The low front cabinet of a mobile site robot needs its outer skin: the right side and part of the front. It covers servo drives that a mechanic reaches through a side door.

Positions in mm from the floor under the base's centre, x forward, y left:

- Right face at y −360, front face at x 480; the base's corner radius is 50.
- It begins 1 mm ahead of another cabinet's face at x −72, and ends at y −110.
- Deck at z 391, to be cleared by 1; top at z 895.
- Door opening: x −25 to 410, z 530 to 862.
- A removable scanner hatch fills the corner ahead of x 309 and right of y −223, up to z 509, and needs a 1 mm gap to this skin. Its foot drops through the deck, so it goes in before this cabinet and lifts out only when the cabinet is off.
- A range sensor, 56 wide, looks out at x 253, up to z 429.
- People lean on it; dust and paint mist.
- Yearly need: 150.

The skin must look whole from the front and side and keep a door gap even, so one 1.5 mm sheet of DC01 runs round the corner. It is laser-cut flat with all its openings and then rolled to the 50 mm radius that the base has. A welded corner would need grinding before paint and would pull the door opening out of square.

The sheet stands 503 mm high, from 1 mm above the deck to the cabinet's top. The door opening ends 20 mm before the curve begins, so the frame round it stays flat.

Below 510 mm the corner is cut away for the hatch, which leaves a 20 mm bridge under the door. In plain sheet that bridge would be the softest place when someone leans on the cabinet, and too weak. It is 102 mm long, with a section modulus of 20 × 1.5² / 6 = 7.5 mm³. With both ends held and DC01 yielding from 140 MPa, 8 × 140 × 7.5 / 102 = 82 N at its middle would bend it for good, and a hand or knee can push with 200 N. So a 15 × 15 × 1.5 mm angle of the same steel is spot-welded behind the bridge after rolling, from x 165 to 425 and z 512 to 527, with a flat electrode outside to keep the dents off the face. It reaches back over the sensor's notch to the cabinet's foot at x 180, because the sheet between hangs free above the deck. From that foot to the door's end is 230 mm, and the angle's 85 mm³ carry 200 N at the bridge's middle at 200 × 179 × 51 / 230 / 85 = 93 MPa, even with the ends free to turn. The sensor's notch is 57 mm wide, 0.5 mm clear on each side, and open at the bottom, so the cabinet can be lowered over a sensor already in place.

The part in build123d (millimetres):

```python
"""Near shell."""

from build123d import *

HALF_L, HALF_W, CORNER = 480, 360, 50
LEDGE_Z = 313
BEAM_H = 70
DECK_Z = LEDGE_Z + BEAM_H
DECK_T = 8
FLOOR = DECK_Z + DECK_T
SKIN = 1.5
BODY_Z = FLOOR + 1
LOW_TOP = 895
SIDE_END = -72
CHANNEL = 110
CHARGER_AT = (-60, 480)
HATCH_X, HATCH_Y, HATCH_Z = 308, -222, (377, 510)
RANGER_X, RANGER_W, RANGER_H = (-367, 253), 56, 36
DOORS = {"Side door": ((-25, -HALF_W, 696), (1, 0, 0), (0, 1, 0), 435, 332), "Rear door": ((-HALF_L, -226, 822), (0, 1, 0), (1, 0, 0), 362, 836),
         "Upper door": ((-HALF_L, -47, 1505), (0, 1, 0), (1, 0, 0), 341, 396), "Far door": ((110, HALF_W, 696), (1, 0, 0), (0, -1, 0), 300, 332),
         "Switch door": ((-418, HALF_W, 790), (1, 0, 0), (0, -1, 0), 468, 500)}
INLET_AT = (-300, 1190)
SILL_X, SILL_Z, SILL_W = (165, 425), (512, 527), 15  # the angle behind the bridge between door and hatch, from the foot to the corner
CUT = Mode.SUBTRACT
PX = (1, 0, 0)
PY = (0, 1, 0)
PZ = (0, 0, 1)


def facing(at, way):
    """A place whose z axis points that way."""
    return Plane(at, x_dir=PY if abs(way[0]) > 0.9 else Vector(PX) - Vector(way) * way[0], z_dir=way).location


def outline(*points):
    """A closed sketch through (x, y) or (x, y, corner radius)."""
    with BuildSketch(mode=Mode.PRIVATE) as sketch:
        Polygon(*[p[:2] for p in points], align=None)
        for radius in {p[2] for p in points if len(p) > 2 and p[2]}:
            fillet([sketch.vertices().sort_by_distance((*p[:2], 0))[0] for p in points if p[2:] == (radius,)], radius)
    return sketch.sketch


def window(x0, x1, y0, y1, r=0):
    return outline((x0, y0, r), (x1, y0, r), (x1, y1, r), (x0, y1, r))


def strip(t, *path):
    """The edge of a bent sheet: the metal lies left of the path, whose corners are (x, y, inside radius)."""
    points = [Vector(*p[:2]) for p in path]
    lefts = [Vector(PZ).cross(b - a).normalized() for a, b in zip(points, points[1:])]
    right, left = [], []
    for p, point, a, b in zip(path, points, lefts[:1] + lefts, lefts + lefts[-1:]):
        inner, turn = point + (a + b) * (t / (1 + a.dot(b))), a.cross(b).Z
        right.append((point.X, point.Y, p[2] + t * (turn > 0) if len(p) > 2 else 0))
        left.append((inner.X, inner.Y, p[2] + t * (turn < 0) if len(p) > 2 else 0))
    return outline(*right, *left[::-1])


def plan(z):
    return Plane.XY.offset(z)


def side(y):
    """Sketch x and z at that y; it extrudes toward -y."""
    return Plane.XZ.offset(-y)


def block(x0, x1, y0, y1, z0, z1, mode=Mode.ADD):
    with Locations(((x0 + x1) / 2, (y0 + y1) / 2, (z0 + z1) / 2)):
        Box(abs(x1 - x0), abs(y1 - y0), abs(z1 - z0), mode=mode)


def door_frame(door):
    at, along, inward, *_ = DOORS[door]
    return Plane(at, x_dir=along, z_dir=Vector(along).cross(Vector(inward))).location


def door_opening(door):
    width, height = DOORS[door][3:]
    extrude(door_frame(door) * (side(4) * window(0, width, -height / 2, height / 2, 1)), 5, mode=CUT)


def ranger_notch(x, y):
    block(x - RANGER_W / 2 - 0.5, x + RANGER_W / 2 + 0.5, y - 3, y + 3, FLOOR, FLOOR + RANGER_H + 2.5, CUT)


def hatch_notch(sign):
    block(sign * HATCH_X, sign * (HALF_L + 1), sign * HATCH_Y, -sign * (HALF_W + 1), FLOOR, HATCH_Z[1], CUT)


ROUND, CHARGER, INLET = CORNER - SKIN, *[facing((x, HALF_W, z), PY) for x, z in (CHARGER_AT, INLET_AT)]
NEAR_START = SIDE_END + 1

with BuildPart() as part:
    extrude(plan(BODY_Z) * strip(SKIN, (NEAR_START, -HALF_W), (HALF_L, -HALF_W, ROUND), (HALF_L, -CHANNEL)), LOW_TOP - BODY_Z)
    door_opening("Side door")
    hatch_notch(1)
    ranger_notch(RANGER_X[1], -HALF_W)
    # the angle is spot-welded on after rolling, and drawn square
    block(*SILL_X, SKIN - HALF_W, 2 * SKIN - HALF_W, *SILL_Z)
    block(*SILL_X, SKIN - HALF_W, SKIN - HALF_W + SILL_W, SILL_Z[1] - SKIN, SILL_Z[1])

result = part.part
```
